A small motor sticks out of the rear of a robot wrist's tilting body. It needs a cover that comes off when the motor is plugged in or out.

Measured from the body's rear face, at its middle:
- Face: 66 mm high, 70 mm wide. M3 threads at ±27.5 up, ±29.5 across.
- Motor: 40 mm square, ending 17 mm behind the face.
- Its plug stands out on the right to 27 mm from the middle, as far as 12.5 mm behind the face.
- The body tilts 110° each way, about an axis 46 mm ahead of the face, between cheeks 73 mm apart.
- The fork's cast wall stands 88 mm from that axis, and runs into the cheeks with a radius of 10 mm.
- Knocks, weld spatter, splashes; sealed on liquid gasket.

Yearly number: 300.

The cap swings past a cast wall, so its corners matter as much as its inside. It is a block of 66 × 70 × 30 mm, and its upper and lower rear edges are bevelled by 14. That brings the swept radius from 83 mm down to 78, about 10 mm clear of the middle of the fork's wall. Where the wall rounds into the cheeks, the cap's rear corners pass it by only 1.5 mm.

At 300 a year a block this small is milled from 6061-T6 in two set-ups, which needs no pattern and gives a flat face for the gasket.

The pocket is 46 high, 56 wide and 20 deep, which leaves 3 mm above, below and behind the motor. It is set 3 mm to the right, where the plug needs room. On that side the wall is 4 mm, and the floor is 10.

The width equals the body's, 1.5 mm clear of each cheek. Screw heads therefore can't stand out anywhere near the sides, and the four M3 screws are sunk from behind, clamping 13 mm.

The model, in CadQuery:

```python
"""Tail cap. The origin is the middle of the body's rear face; x points up, y to the left and z to the rear."""

import cadquery as cq

CLEARANCE = {3: 3.4, 4: 4.5, 5: 5.5, 6: 6.6, 8: 9, 10: 11, 12: 14}
SPOT = {3: 6.5, 4: 8.5, 5: 10.5, 6: 11.5, 8: 14.5, 10: 18, 12: 20}  # counterbores and spot faces
TILT_W = 70
TILT_REAR = -46
TAIL_H = 66
TAIL_END = -76
UP = (True, True, False)


def corners(u, v):
    return [(u, v), (-u, v), (-u, -v), (u, -v)]


def rounded(w, h, r, length):
    return cq.Workplane("XY").box(w, h, length, centered=UP).edges("|Z").fillet(r)


TILT_WALL_Y = 25
TAIL_POCKET, TAIL_BEVEL = (46, 56, 20), 14
TAIL_SCREW_D, TAIL_GRIP = 3, 13
TAIL_L, TAIL_CORNER = TILT_REAR - TAIL_END, 3
TAIL_POCKET_Y = (TILT_WALL_Y - TILT_W / 2 + 4) / 2

bevelled = cq.Workplane("XY").box(TAIL_H, 2 * TILT_W, 2 * TAIL_L).edges("|Y").chamfer(TAIL_BEVEL)
pocket = rounded(*TAIL_POCKET[:2], 5, TAIL_POCKET[2]).translate((0, TAIL_POCKET_Y, 0))

result = (
    rounded(TAIL_H, TILT_W, TAIL_CORNER, TAIL_L)
    .intersect(bevelled)
    .cut(pocket)
    .copyWorkplane(cq.Workplane("XY", origin=(0, 0, TAIL_L)))
    .pushPoints(corners(27.5, 29.5))
    .cboreHole(CLEARANCE[TAIL_SCREW_D], SPOT[TAIL_SCREW_D], TAIL_L - TAIL_GRIP)
)
```
